The front of a subsea winding drum carries a plastic ring and three plastic bearings that must not work loose. Design the part that holds them all.

All positions are from the drum's axis, with 0° at a lead screw:

- Plastic ring: 934 mm outside, 800 mm inside, 10 mm thick, lying on the drum's front wall.
- Eight M10 screws pass through it into the wall on a 424 mm radius, the first at −22°.
- Three 30 mm lead screws (0°, 120°, 240°) and three 30 mm bars (60°, 180°, 300°) pass through on a 351 mm radius.
- Each bar's bearing has a 50 mm flange, level with the ring's front. It pushes forwards with up to 3 kN.
- Thin curved guards, 2.5 mm thick and 324 mm in outer radius, line the drum's bore and must not slip out.
- Sea water.
- Six a year.

One flat ring can do all three jobs, because plastic ring, bearing flanges and guards end in nearly the same plane. It is laser-cut from 10 mm 316 plate, stiff enough to hold the bearings inside its bolt circle.

The outside is 922 mm, so the plastic ring stands out by 6 mm and meets a knock first. The bore is 644 mm. Its edge covers 2 mm of the guards' 2.5 mm thickness, which keeps them in without narrowing the drum's opening.

Bars and screws share one hole size, 34 mm. That leaves 2 mm round each, while the 50 mm bearing flanges are overlapped by 8 mm all round. Eight 11 mm holes take the M10 screws. Nothing here is a fit, so the plate needs no machining after the laser.

The model, in build123d:

```python
"""Drum flange."""

import math
from build123d import *

CLEAR = {3: 3.4, 4: 4.5, 5: 5.5, 6: 6.6, 8: 9, 10: 11, 12: 13.5, 16: 17.5, 24: 25}  # ISO 273
RING_T = 10
FLANGE_D = 922
FLANGE_BORE = 644
DRUM_BOLT_R = 424
DRUM_BOLT_FIRST = -22
MODULE = 3
WHEEL_TEETH = 180
PINION_TEETH = 54
SHAFT_R = MODULE * (WHEEL_TEETH + PINION_TEETH) / 2
SCREW_D = 30
DOWN = (Align.CENTER, Align.CENTER, Align.MAX)


def sin(a):
    return math.sin(math.radians(a))


def cos(a):
    return math.cos(math.radians(a))


def polar(r, a):
    return r * cos(a), r * sin(a)


def circle_of(r, count, first=0):
    return [polar(r, first + 360 * k / count) for k in range(count)]


def on(points, z):
    return [Pos(x, y, z) for x, y in points]


def drill(places, d, depth):
    with Locations(*places):
        Cylinder(d / 2, depth, align=DOWN, mode=Mode.SUBTRACT)


SCREWS, BARS, DRUM_BOLTS = circle_of(SHAFT_R, 3), circle_of(SHAFT_R, 3, 60), circle_of(DRUM_BOLT_R, 8, DRUM_BOLT_FIRST)


def annulus(d, bore):
    with BuildSketch() as ring:
        Circle(d / 2)
        Circle(bore / 2, mode=Mode.SUBTRACT)
    return ring.sketch


with BuildPart() as flange:
    extrude(annulus(FLANGE_D, FLANGE_BORE), RING_T)
    drill(on(BARS + SCREWS, RING_T), SCREW_D + 4, RING_T)
    drill(on(DRUM_BOLTS, RING_T), CLEAR[10], RING_T)

result = flange.part
```
